Inside a micro servo, this gear turns loosely on the output's 1.2 mm steel shaft and takes the second and third steps of the reduction, while any push on the output passes down through it from a hub at z 3.6 to a fixed thrust face at z 0. Its partners share a pin 6.02 mm away: a driving pinion (9 teeth, module 0.25, shift +0.45, tip radius 1.46 mm, up to z 1.4), to be slowed by 39:9, and a driven wheel (31 teeth, module 0.3, shift −0.6, tip radius 4.8 mm, z 1.4 to 3.4), to be slowed by 31:9; flanks are 22.5°. Allow for 22 N·mm at overload, damp air, a room of 5.15 mm radius and another wheel 0.2 mm below z 0, at 300,000 pieces a year.

The two ratios fix a 39-tooth wheel and a 9-tooth pinion, moulded as one. The wheel is 1.2 mm thick and stops 0.2 mm short of the driven wheel above it. The pinion runs on to z 3.5, past that wheel's upper face.

The pinion is the delicate place. Between its roots, at 1.155 mm radius, and the 1.24 mm bore only 0.54 mm of rim remains. That and the 22 N·mm are the reasons for glass-filled nylon.

Thrust must not run on the ends of the teeth, so a plain collar 2.1 mm across stands 0.1 mm above the pinion and meets the hub at z 3.6. The bore's 0.04 mm of play lets the gear spin on a shaft that turns far more slowly.

Three gates enter the web from below in dimples 0.4 mm deep, which keep their stubs off the wheel underneath.

The part in CadQuery (millimetres):

```python
"""Second gear. Turns loosely on the output's shaft. Its plain collar takes a push on the output down to the fixed thrust face at z = 0."""

from math import acos, cos, pi, radians, sin, tan
import cadquery as cq

COVER_H = 5.4
MIDDLE_H = 10.8
DECK_Z = COVER_H + MIDDLE_H
RUNNING_PLAY = 0.04  # on the diameter, where a moulded bore runs on a ground 1.2 mm axle
LEAD_IN = 0.15
STAGES = [(9, 45, 0.2), (9, 39, 0.25), (9, 31, 0.3), (7, 23, 0.4)]
PRESSURE_ANGLE = 22.5  # a steep flank, for stout roots
SHIFTS = [0.4, 0.45, 0.6, 0.3]  # each pinion is shifted out and its wheel in
ADDENDA = [(0.95, 1.0), (0.9, 1.05), (0.82, 1.1), (0.96, 0.91)]  # of pinion and wheel at each stage, in modules
ROOT_CLEARANCE, ROOT_ROUND, THINNING = 0.15, 0.54, 0.025  # in modules
FIRST_FACE = 0.7
SECOND_FACE = 1.2
THIRD_FACE = 2.0
PAD_H = 0.15
WHEEL_GAP = 0.2
SHOULDER_H = 0.1
FIRST_Z = DECK_Z + PAD_H
SECOND_Z = FIRST_Z + FIRST_FACE + WHEEL_GAP
THIRD_Z = SECOND_Z + SECOND_FACE + WHEEL_GAP
OUTPUT_Z = THIRD_Z + THIRD_FACE + WHEEL_GAP
SECOND_H = OUTPUT_Z - SECOND_Z
SECOND_GATE_R = 3.3
GATES = 3
GATE_SEAT_D = 1.4
GATE_SINK = 0.4
THRUST_D = 2.1
AXLE_D = 1.2


def tip_radii(stage):
    """Of the pinion and of the wheel."""
    (pinion, wheel, module), (pinion_addendum, wheel_addendum) = STAGES[stage], ADDENDA[stage]
    return module * (pinion / 2 + SHIFTS[stage] + pinion_addendum), module * (wheel / 2 - SHIFTS[stage] + wheel_addendum)


def gear_outline(stage, teeth, shift, tip, first_tooth):
    """Involute spur teeth with fully rounded roots; first_tooth is the angle of one tooth's middle."""
    alpha, module = radians(PRESSURE_ANGLE), STAGES[stage][2]
    base, root = module * teeth / 2 * cos(alpha), tip - module * (sum(ADDENDA[stage]) + ROOT_CLEARANCE)
    at_base = (pi / 2 + 2 * shift * tan(alpha) - THINNING) / teeth + tan(alpha) - alpha
    start = max(base, root + module * ROOT_ROUND)
    radii = [start + (tip - start) * f for f in (0, 0.12, 0.35, 0.65, 1)]
    flank = [(r, at_base - tan(acos(base / r)) + acos(base / r)) for r in radii]
    foot, pitch = flank[0][1], 2 * pi / teeth

    def at(k, r, angle):
        angle += radians(first_tooth) + pitch * k
        return r * cos(angle), r * sin(angle)

    outline = cq.Workplane("XY").moveTo(*at(0, start, -foot))
    for k in range(teeth):
        outline = (
            outline
            .spline([at(k, r, -a) for r, a in flank[1:]], includeCurrent=True)
            .threePointArc(at(k, tip, 0), at(k, tip, flank[-1][1]))
            .spline([at(k, r, a) for r, a in flank[-2::-1]], includeCurrent=True)
            .threePointArc(at(k, root, pitch / 2), at(k, start, pitch - foot))
        )
    return outline.close()


def pinion_outline(stage, facing):
    """A tooth points at the wheel that it drives, which lies at the angle facing."""
    return gear_outline(stage, STAGES[stage][0], SHIFTS[stage], tip_radii(stage)[0], facing)


def wheel_outline(stage, facing):
    """A gap points at the pinion that drives it."""
    teeth = STAGES[stage][1]
    return gear_outline(stage, teeth, -SHIFTS[stage], tip_radii(stage)[1], facing + 180 / teeth)


def gate_seats(radius, depth):
    """The dimples of a ring of gates, up from z = 0."""
    seat = cq.Solid.makeCone(GATE_SEAT_D / 2, GATE_SEAT_D / 2 - depth / 2, depth)
    return cq.Workplane("XY").polarArray(radius, 0, 360, GATES).eachpoint(lambda loc: seat.moved(loc))


result = (
    wheel_outline(1, 0).extrude(SECOND_FACE)
    .union(pinion_outline(2, 0).extrude(SECOND_H - SHOULDER_H))
    .union(cq.Workplane("XY").circle(THRUST_D / 2).extrude(SECOND_H))
    .cut(cq.Workplane("XY").circle((AXLE_D + RUNNING_PLAY) / 2).extrude(SECOND_H))
    .edges(cq.selectors.NearestToPointSelector((0, 0, 0)))
    .chamfer(LEAD_IN)
    .cut(gate_seats(SECOND_GATE_R, GATE_SINK))
)
```
